Eight power transistors, giving off about 7 W together, need a seat that passes their heat to a 2 mm aluminium upright behind it; 1,000 seats are needed a year. Taking the leftmost transistor's screw axis as datum, the others lie 26.2, 38, 49.8, 61.6, 73.4, 85.2 and 97 to the right, each tab reaching 3.1 up and 10.6 down, and 5.1 to either side, or 4 from 3.6 down. The tabs are live, on an 80 V DC supply, and a heat-conducting insulating sheet 0.3 thick parts them from the seat, which is earthed through the upright. Their M3 screws run 5.5 behind the seat's front face, and an insulating neck of 3.6 diameter round each screw runs 0.7 behind it, while the upright offers M3 screws, reaching 4 into the seat's back, at -5.9, 20.3, 43.9, 67.5 and 91.1, all 6.3 below the datum, with up to 8 mm of depth free.

A plain flat bar does this job. It is sawn from 6063-T6 stock, 117 x 20 x 6, so both large faces come flat enough for heat paste and an insulating sheet, and no profile has to be drawn.

The thickness follows from the screws. They run 5.5 deep, so 6 keeps their tips 0.5 off the upright. The first 1 mm is a counterbore of 5 diameter, which clears the 0.7 of insulating neck and sets the earthed metal back from it. That leaves 4.5 of M3 thread, nine turns.

The five holes for the upright's screws lie 5.9 to one side of a transistor's screw axis, level with the narrow part of the tabs, and clear it by 0.4. All thirteen holes are tapped through and can be drilled, counterbored and tapped from the front in one set-up. The bar weighs about 36 g.

CAD program (CadQuery, mm):

```python
"""Heat spreader. All holes are tapped M3 through. Its back lies on the upright with heat paste."""

import cadquery as cq

M3 = 3
BAR_X, BAR_Z, BAR_L, BAR_H, BAR_T = 5, 19.5, 117, 20, 6
FET_Z, FET_LONE_X, FET_ROW_X, FET_PITCH = 35.8, 15.8, 42, 11.8
FET_XS = [FET_LONE_X] + [FET_ROW_X + k * FET_PITCH for k in range(7)]
BAR_RECESS_D, BAR_RECESS_DEPTH = 5, 1
BAR_SCREWS = [(FET_XS[k] - FET_PITCH / 2, BAR_Z + BAR_H / 2) for k in (0, 1, 3, 5, 7)]  # x, z: from behind, between the tabs
TAB_SCREWS = [(x, FET_Z) for x in FET_XS]


def drilled_bar(thickness, hole, spots):
    """Its back lies on y = 0, its lower left corner at the origin."""
    return (
        cq.Workplane("XZ")
        .rect(BAR_L, BAR_H, centered=False)
        .pushPoints([(x - BAR_X, z - BAR_Z) for x, z in spots])
        .circle(hole / 2)
        .extrude(thickness)
    )


recesses = (
    cq.Workplane("XZ", origin=(0, -BAR_T, 0))
    .pushPoints([(x - BAR_X, z - BAR_Z) for x, z in TAB_SCREWS])
    .circle(BAR_RECESS_D / 2)
    .extrude(-BAR_RECESS_DEPTH)
)
spreader = drilled_bar(BAR_T, M3, TAB_SCREWS + BAR_SCREWS).cut(recesses)

result = spreader
```
